An air valve reverses a pump up to 200 times a minute. Its alumina spool slides in this part, which sits in a polypropylene block. The datum is the middle of the block's upright bore.
- The bore is 22 mm. End plugs close it 44 mm above and below the datum.
- Five air ports enter the block at 0, ±11 and ±22 mm. At each, the bore is widened to 22.8 mm, and is back to 22 mm at 3.6 mm from the port's centre.
- The spool is 13.98 mm in diameter and must run without oil or rings. Its 4 mm middle land has to be able to cover the middle port.
- Air reaches 5 bar and must not pass between ports round the outside.
- Exhaust air can warm the block, whose bore then grows by about 0.1 mm.
- 300 a year.

A spool that runs dry with almost no play needs a partner that expands as it does, so the sleeve is alumina too. It is turned and drilled green, fired, then ground outside and honed to 14 mm, which leaves 0.02 mm of play.

The warm block rules out a press fit. The sleeve is 21.95 mm outside and floats on six O-rings of 19.5 x 1.5 mm, one each side of every port. Their grooves are 19.6 mm in diameter; the 1.2 mm left to the bore squeezes the cord by 20 percent. They start 4.5 mm from a port's centre, so the rings bear on the plain bore.

At each port a band, 5 mm wide and cut down to 18 mm, leads air round to four 4 mm holes. Air from all sides does not push the spool against the wall. The length is 87 mm, which leaves 0.5 mm to each end plug.

The part in build123d (millimetres):

```python
"""Sleeve."""

from math import copysign
from build123d import *

EDGE = 0.5
VALVE_H = 114
PORT_PITCH = 11
END_STUD = 13
SPOOL_D = 14
SLEEVE_D, BAND_D, BAND_W, HOLES, HOLE_D = 22, 18, 5, 4, 4  # each port is a band with holes all round: no side load
SLEEVE_PLAY = 0.05  # the sleeve floats on an O-ring each side of every port, as the warm block grows away from it
SLEEVE_GROOVE_D = 19.6
SLEEVE_GROOVE_W = 2
SLEEVE_L = VALVE_H - 2 * (END_STUD + EDGE)
PORT_HEIGHTS = [k * PORT_PITCH for k in range(-2, 3)]
SLEEVE_RINGS = [Pos(0, 0, (k + 0.5) * PORT_PITCH) for k in range(-3, 3)]
DOWN = (Align.CENTER, Align.CENTER, Align.MAX)
RIGHT = Rot(0, 90, 0)


def drum(d, z0, z1, edge=EDGE):
    """Outline of a cylinder whose edge at z1 is broken."""
    return [(d / 2, z0), (d / 2, z1 - copysign(edge, z1 - z0)), (d / 2 - edge, z1)]


def mirrored(half):
    return [(r, -z) for r, z in half[::-1]] + half


def section(outline, bore=0):
    """The half section between an outline and a bore, to be revolved."""
    with BuildSketch(Plane.XZ) as sketch:
        Polygon((bore / 2, outline[0][1]), *outline, (bore / 2, outline[-1][1]), align=None)
    return sketch.sketch


def hoop(outline):
    with BuildPart() as part:
        with BuildSketch(Plane.XZ):
            Polygon(*outline, align=None)
        revolve()
    return part.part


def drill(d, depth):
    Cylinder(d / 2, depth, align=DOWN, mode=Mode.SUBTRACT)


def waist(d, width):
    return hoop(mirrored([(d, width / 2), (d / 2, width / 2)]))


stock = 0

with BuildPart() as sleeve:
    revolve(section(mirrored(drum(SLEEVE_D - SLEEVE_PLAY + 2 * stock, 0, SLEEVE_L / 2, EDGE + stock)[1:]), SPOOL_D - 2 * stock))
    with Locations(*((0, 0, z) for z in PORT_HEIGHTS)):
        add(waist(BAND_D, BAND_W), mode=Mode.SUBTRACT)
        with PolarLocations(SLEEVE_D / 2, HOLES), Locations(RIGHT):
            drill(HOLE_D, SLEEVE_D / 2)
    with Locations(*SLEEVE_RINGS):
        add(waist(SLEEVE_GROOVE_D + 2 * stock, SLEEVE_GROOVE_W), mode=Mode.SUBTRACT)

result = sleeve.part
```
